- Coloured shield on a toy robot's chest; it guides twelve keys and carries their circuit board.
- Datum: x from the middle, z above the floor, depth forward of the body's seam.
- Lies in a recess with corners at (0, 74), (±32.7, 104.7), (±25, 148) and a notch at the top middle. The recess floor is 22.3 deep; the chest surface bulges from 25 at the tip to 38.7.
- Screws from behind through the floor: (±18, 144.3), (0, 82).
- Board face at 24.5; the recess floor is open behind the board, from z 84.6 to 141.6 and to x ±26.9; screws at (±11.2, 138.3), (±13, 97.6).
- Keys, of given outlines: x 0, ±17.7 at z 133; ±7, ±21 at 119.4 (x 7: 119); 0, ±21 at 104.6; ±12.7 at 90.6.
- Switch knob, 6.2 across, slides ±2 sideways at (0, 90.6). Two ears, above and below, keep it behind the panel: 10.2 over their tips, their front at 29.9.
- A thumb may press a key with 50 N.
- 100,000 yearly.

A pressed key pushes the board away from the panel, so the 50 N hangs on the four board screws; from the lowest keys nearly 60 N comes on one of them. They bite into bosses moulded on the panel's back, which end at the board's face. Three longer bosses stand on the recess floor and take the screws from behind, so none shows.

I mould it in coloured ABS, 1.8 mm thick, following the chest and standing 0.8 mm proud, with a 0.9 mm radius round the edge. Every key opening is its key's outline plus 0.25 mm. The knob's slot is 11.8 × 7.8 mm, with a small ledge inside.

At the top corners the chest falls away towards the shoulder, and the shell would run out to a feather. A 1.6 mm land fills it there. The shield's lower tip has a small flat, so that what is left of the gate doesn't touch the recess.

CAD program (build123d, mm):

```python
"""Chest panel. The face looks toward -y, so a depth forward of the seam is a negative y here."""

import math
from bisect import bisect
from functools import cache
from itertools import accumulate
from build123d import *

DRAFT = 0.7
PILOT_D = 1.8
BOSS_D = 4.4
TORSO_ROWS = [(64, 12, -15, 18, 2.4, 3), (74, 20, -24.5, 27, 2.5, 3.5), (83, 30, -32.5, 31, 2.6, 3.8), (92, 38, -36.5, 32, 2.7, 3.8), (102, 39.7, -38, 32, 2.9, 3.6), (118, 39, -38.7, 32, 3, 3.6), (133, 36.7, -38.2, 32, 3, 3.6), (153, 34.8, -36, 31.5, 3.1, 3.6)]
CROTCH_DOME, SHOULDER_DOME = 3.5, 10
SHIELD = [(0, 74.2), (19, 86), (32.4, 104.7), (25, 147.6), (9.6, 147.6), (7, 141.5)]
PANEL_PROUD, PANEL_T, PANEL_LAND = 0.8, 1.8, 1.6  # the land backs the top edge
GATE_FLAT_Z = 74.8  # a flat on the shield's tip keeps the gate's vestige off the torso
DECK_Y, PANEL_SCREWS = -22.3, [(18, 144.3), (-18, 144.3), (0, 82)]
KEYS = {"Circle key": (-17.7, 133), "Rectangle key": (0, 133), "Hexagon key": (17.7, 133),
        "Star key": (-21, 119.4), "Diamond key": (-7, 119.4), "Triangle key": (7, 119), "Square key": (21, 119.4),
        "Pentagon key": (-21, 104.6), "Oval key": (0, 104.6), "Heart key": (21, 104.6),
        "Number key": (-12.7, 90.6), "Shape key": (12.7, 90.6)}
KEY_PLAY = 0.25
KNOB_Z = 90.6
KNOB_SLOT = (11.8, 7.8)
KNOB_LEDGE = (0.45, -34)
BOARD_Y = -24.5
BOARD_SCREWS = [(11.2, 138.3), (-11.2, 138.3), (13, 97.6), (-13, 97.6)]
SWITCH_BODY = (12, 5.6, 4)
UPRIGHT = Plane((0, 0, 0), x_dir=(0, 0, 1), z_dir=(0, 1, 0))


def section(x, y0, y1, z0, z1, n, mid, slope, side):
    """The outline across X at x: y0 to y1 wide at height mid, z0 to z1 high. n: 2 an ellipse, 3 full; (above, below). Both halves lean in from mid by slope, the draft."""
    y, half, edges = (y0 + y1) / 2, (y1 - y0) / 2, []
    for high, power in zip((z1 - mid, z0 - mid), n):
        lean = min(slope * abs(high), 0.6 * half)
        turns = [k * math.pi / 400 for k in range(401)]
        rise = [abs(math.sin(t)) ** (2 / power) if 0 < k < 400 else 0 for k, t in enumerate(turns)]
        fine = [(y + (half - lean * r) * math.copysign(abs(math.cos(t)) ** (2 / power), math.cos(t)), mid + high * r) for t, r in zip(turns, rise)]
        run = [0, *accumulate(map(math.dist, fine, fine[1:]))]
        spots = [(bisect(run, s := run[-1] * k / 12) - 1, s) for k in range(1, 12)]
        points = [fine[0], *([a + (b - a) * (s - run[i]) / (run[i + 1] - run[i]) for a, b in zip(fine[i], fine[i + 1])] for i, s in spots), fine[-1]]
        ways = [Vector(0, -lean, way * high).normalized() * (run[-1] / 12) for way in (1, -1)]
        edges.append(Edge.make_spline([Vector(x, *p) for p in points], ways, parameters=list(range(13)), scale=False))
    return Wire([edges[side < 0], Edge.make_line((x, y0, mid), (x, y1, mid))] if side else edges)


def dome(row, depth):
    """Rows that close an end in a dome of that depth."""
    x, y0, y1, z0, z1, n, mid = row
    y = (y0 + y1) / 2
    return [(x + depth * (1 - math.sqrt(1 - f * f)), y + (y0 - y) * f, y + (y1 - y) * f, mid + (z0 - mid) * f, mid + (z1 - mid) * f, n, mid) for f in (0.1, 0.2, 0.3, 0.4, 0.5, 0.6, 0.7, 0.8, 0.87, 0.93, 0.97, 0.99, 1)]


def even(rows):
    """Rows at even steps, on curves that pass through the given ones and never overshoot them."""
    flat = [(*r[:5], *(r[5] if isinstance(r[5], tuple) else (r[5], r[5])), r[6]) for r in rows]
    steps = [math.hypot(b[0] - a[0], max(abs(v - u) for u, v in zip(a[1:5], b[1:5]))) for a, b in zip(flat, flat[1:])]
    rates = [[(v - u) / h for u, v in zip(a, b)] for a, b, h in zip(flat, flat[1:], steps)]
    slopes = [rates[0], *([2 * p * q / (p + q) if p * q > 0 else 0 for p, q in zip(a, b)] for a, b in zip(rates, rates[1:])), rates[-1]]
    out, count = [], min(max(round(sum(steps) / 5.5), 20), 28)
    for i in range(count):
        s, k = i * sum(steps) / (count - 1), 0
        while k < len(steps) - 1 and s > steps[k]:
            s, k = s - steps[k], k + 1
        t, h = s / steps[k], steps[k]
        r = [(1 + 2 * t) * (1 - t) ** 2 * a + t * (1 - t) ** 2 * h * p + t * t * (3 - 2 * t) * b + t * t * (t - 1) * h * q for a, b, p, q in zip(flat[k], flat[k + 1], slopes[k], slopes[k + 1])]
        out.append((*r[:5], (r[5], r[6]), r[7]))
    return out


def body(rows, wall=0.0, start=0, end=0, side=0, past=1.0, draft=1.5, at=Plane.XY):
    """A smooth solid along X through rows (x, y0, y1, z0, z1, n, mid), set in by wall. start, end: depth of a closing dome; an open end runs past.
    side: 1 or -1 gives the half above or below mid; a half that is set in or out reaches 1 over the parting."""
    slope = lambda k, i: (rows[min(k + 1, len(rows) - 1)][i] - rows[max(k - 1, 0)][i]) / (rows[min(k + 1, len(rows) - 1)][0] - rows[max(k - 1, 0)][0])
    laid = [(r[0], *(r[i] + wall * math.hypot(1, slope(k, i)) * (1 if i % 2 else -1) for i in range(1, 5)), *r[5:]) for k, r in enumerate(rows)]
    for way, depth in ((1, start), (-1, end)):
        first, *rest = laid[::way]
        first = (first[0] + way * (wall if depth else -past * bool(wall)), *first[1:])
        laid = ((dome(first, way * (depth - wall)) if depth else [first]) + rest)[::way]
    laid = [(*r[:6], r[6] - side * bool(wall)) for r in even(laid)]
    near = [(laid[max(k - 1, 0)], laid[min(k + 1, len(laid) - 1)]) for k in range(len(laid))]
    steep = [min(math.hypot(1, max(abs(b[1] - a[1]), abs(b[2] - a[2])) / (b[0] - a[0])), 4) for a, b in near]
    return Solid.make_loft([at * section(*r, math.tan(math.radians(draft)) * s, side) for r, s in zip(laid, steep)])


def sind(angle):
    return math.sin(math.radians(angle))


def cosd(angle):
    return math.cos(math.radians(angle))


def tand(angle):
    return math.tan(math.radians(angle))


def polar(radius, angle):
    return radius * cosd(angle), radius * sind(angle)


def front(y):
    """The front view at depth y: x across, z up, its normal toward the face."""
    return Plane.XZ.offset(-y)


def rod(a, b, d, d_end=None):
    """A cylinder or cone from a to b."""
    a, b = Vector(a), Vector(b)
    way = (b - a).normalized()
    seam = way.cross(Vector(0.31, 0.53, 0.79)).normalized()
    plane = Plane(a, x_dir=seam, z_dir=way)
    return Solid.make_cone(d / 2, d_end / 2, (b - a).length, plane) if d_end else Solid.make_cylinder(d / 2, (b - a).length, plane)


def post(root, tip, d, draft=DRAFT):
    """A drafted boss or core pin, d across at its tip."""
    return rod(root, tip, d + 2 * tand(draft) * (Vector(tip) - Vector(root)).length, d)


def hole(mouth, floor, d):
    """A cored hole, d across at its mouth."""
    return rod(mouth, floor, d, d - 2 * tand(0.55) * (Vector(floor) - Vector(mouth)).length)


def outline(points, radius=0):
    """A polygon with rounded corners; a third figure gives a corner its own radius."""
    with BuildSketch() as sketch:
        Polygon(*(p[:2] for p in points), align=None)
        for p in points:
            if r := p[2] if len(p) > 2 else radius:
                fillet(sketch.vertices().sort_by_distance((*p[:2], 0))[0], r)
    return upward(sketch.face())


def upward(face):
    return face if face.normal_at().Z > 0 else -face


def both_sides(points):
    """The points of a right half, and those of the left half back again."""
    return [*points, *((-p[0], *p[1:]) for p in points[::-1] if p[0])]


def grown(face, by):
    return upward(Face(face.outer_wire().offset_2d(by)))


def oval(a, b):
    """An oval of four arcs with half axes a across and b high."""
    long, short = max(a, b), min(a, b)
    diagonal = math.hypot(long, short)
    half = (diagonal - long + short) / 2
    tip_r = long - (long - half * diagonal / long)
    along, out = long - tip_r, math.degrees(math.atan2(long, short))
    meet = (along + tip_r * cosd(out), tip_r * sind(out))
    corners = [(meet[0], -meet[1]), (long, 0), meet, (0, short), (-meet[0], meet[1]), (-long, 0), (-meet[0], -meet[1]), (0, -short)]
    corners = [p if a >= b else p[::-1] for p in corners]
    return upward(Face(Wire([Edge.make_three_point_arc(*(corners[(k + i) % 8] for i in range(3))) for k in range(0, 8, 2)])))


def prism(face, plane, depth, taper=0):
    """The face, laid on plane and drawn out by depth; a taper narrows it."""
    if not taper:
        return Solid.extrude(plane * face, plane.z_dir * depth)
    rim = face.outer_wire()
    return Solid.make_loft([plane * rim, plane.offset(depth) * rim.offset_2d(-abs(depth) * tand(taper), Kind.INTERSECTION)], ruled=True)


def mirrored(shape):
    return shape.mirror(Plane.YZ)


def skin_y(skin, x, z):
    """Where that skin lies, seen from the front."""
    return min(p.Y for p, _ in skin.find_intersection_points(Axis((x, -60, z), (0, 1, 0))))


def ledge(skin, path, widths, sink=0.0):
    """Cuts a line that a mould can draw: a step whose tread faces forward, on the right of a path in the front view; sink tilts the tread."""
    steps = []
    for k, width in enumerate(widths):
        at, out = path @ (k / (len(widths) - 1)), (path % (k / (len(widths) - 1))).cross(Vector(0, 0, 1))
        edge, far = at + out * width, at + out * (max(widths) + 0.6)
        tread, air = skin_y(skin, edge.X, edge.Y), skin_y(skin, at.X, at.Y) - 2
        steps.append(Wire.make_polygon([(p.X, y, p.Y) for p, y in ((at, tread + sink * width), (far, tread - sink * (far - edge).length), (far, air), (at - out * 0.05, air))]))
    return Solid.make_loft(steps)


@cache
def torso_skin(wall=0.0, side=0):
    return body([(z, -w, w, face, back, (n_back, n_face), 0) for z, w, face, back, n_face, n_back in TORSO_ROWS], wall, CROTCH_DOME, SHOULDER_DOME, side, at=UPRIGHT)


@cache
def shield():
    """The outline of the chest panel."""
    tip, bulge, side, corner, shoulder_, notch = SHIELD
    flip = lambda p: (-p[0], p[1])
    with BuildSketch() as sketch:
        with BuildLine():
            ThreePointArc(tip, bulge, side)
            Polyline(side, corner, shoulder_, notch, flip(notch), flip(shoulder_), flip(corner), flip(side))
            ThreePointArc(flip(side), flip(bulge), tip)
        make_face()
        for point, radius in ((tip, 2), (side, 5), (corner, 7), (shoulder_, 1.2), (notch, 2.6)):
            for p in {point, flip(point)}:
                fillet(sketch.vertices().sort_by_distance((*p, 0))[0], radius)
    return upward(sketch.face())


def heart(extra):
    """Two lobes and a round tip, joined by their tangents."""
    lobe, lobe_r, tip, tip_r = Vector(2.7, 2.1), 3.1 + extra, Vector(0, -4.3), 0.6 + extra
    out = math.degrees(math.atan2(lobe.Y - tip.Y, lobe.X) - math.acos((tip_r - lobe_r) / (lobe - tip).length))
    low, high = tip + Vector(polar(tip_r, out)), lobe + Vector(polar(lobe_r, out))
    with BuildSketch() as sketch:
        with BuildLine():
            Line(low, high)
            ThreePointArc(high, lobe + Vector(polar(lobe_r, 45)), (0, lobe.Y + math.sqrt(lobe_r ** 2 - lobe.X ** 2)))
            mirror(about=Plane.YZ)
            ThreePointArc(low, tip - Vector(0, tip_r), (-low.X, low.Y))
        make_face()
    return upward(sketch.face())


@cache
def key_outline(name, extra=0.0):
    """A key's shape about its middle, grown by extra."""
    star = [(*polar(6.9, 90 + 36 * k), 0.45) if k % 2 == 0 else (*polar(3, 90 + 36 * k), 0) for k in range(10)]
    polygons = {"Rectangle key": (both_sides([(6.8, -3.4), (6.8, 3.4)]), 0.5), "Hexagon key": ([polar(5.6, 60 * k) for k in range(6)], 0.6), "Star key": (star, 0),
                "Diamond key": (both_sides([(0, -7), (4.4, 0), (0, 7)]), 0.5), "Triangle key": (both_sides([(5.5, -3.2), (0, 6.5)]), 0.5),
                "Square key": (both_sides([(4.15, -4.15), (4.15, 4.15)]), 0.5), "Pentagon key": ([polar(5.7, 90 + 72 * k) for k in range(5)], 0.6)}
    if name == "Heart key":
        return heart(extra)
    if name in polygons:
        face = outline(*polygons[name])
    elif name == "Circle key":
        face = Face(Wire.make_circle(5.75))
    else:
        face = oval(7.8, 4.1) if name == "Oval key" else oval(4.1, 2.2)
    return upward(Face(face.outer_wire().offset_2d(extra, Kind.ARC))) if extra else face


def chest_y(x, z, wall):
    """Where the chest's skin lies, set in by wall."""
    return skin_y(torso_skin(wall, -1), x, z)


def knob_slot():
    return Pos(0, KNOB_Z) * upward(SlotOverall(*KNOB_SLOT, mode=Mode.PRIVATE).face())


def panel_land():
    """Fills the feather edge behind a top corner of the shield, where the chest falls away to the shoulder."""
    rim = Edge.make_spline([Vector(p) for p in ((25, 139), (24.5, 141.5), (23.2, 144.2), (21.2, 145.7), (19, 146.1), (14, 146.1), (8, 146.1))])
    return ledge(torso_skin(PANEL_T - PANEL_PROUD, -1), rim, [-0.3, 0.6, 1.4, *[PANEL_LAND] * 12])


KNOB_FOOT = SWITCH_BODY[2] + 0.3

slot = knob_slot()
with BuildSketch() as edge:
    add(shield())
    split(bisect_by=Plane.ZX.offset(GATE_FLAT_Z))
with BuildPart() as room:
    add(torso_skin(PANEL_T - PANEL_PROUD, -1))
    add([panel_land(), mirrored(panel_land())], mode=Mode.SUBTRACT)
    add([post((x, -45, z), (x, DECK_Y, z), BOSS_D - 0.2) for x, z in PANEL_SCREWS], mode=Mode.SUBTRACT)
    add([post((x, -45, z), (x, BOARD_Y, z), BOSS_D - 0.2) for x, z in BOARD_SCREWS], mode=Mode.SUBTRACT)
    add(prism(grown(slot, 1.1), front(-40), -40 - BOARD_Y + KNOB_FOOT + 1.4, DRAFT), mode=Mode.SUBTRACT)
with BuildPart() as panel:
    add(prism(upward(edge.face()), front(-20), 25))
    add(torso_skin(-PANEL_PROUD, -1), mode=Mode.INTERSECT)
    fillet(panel.faces().sort_by(Axis.Y)[0].edges(), 0.9)
    add(room.part, mode=Mode.SUBTRACT)
    add([prism(Pos(*at) * key_outline(name, KEY_PLAY), front(-26), 20) for name, at in KEYS.items()], mode=Mode.SUBTRACT)
    add([prism(slot, front(-38), -38 - KNOB_LEDGE[1], 0.55), prism(grown(slot, -KNOB_LEDGE[0]), front(KNOB_LEDGE[1] - 0.5), -8, 0.55)], mode=Mode.SUBTRACT)
    add([hole((x, y, z), (x, chest_y(x, z, 1.6) + 0.3, z), PILOT_D) for screws, y in ((PANEL_SCREWS, DECK_Y), (BOARD_SCREWS, BOARD_Y)) for x, z in screws], mode=Mode.SUBTRACT)

result = panel.part
```
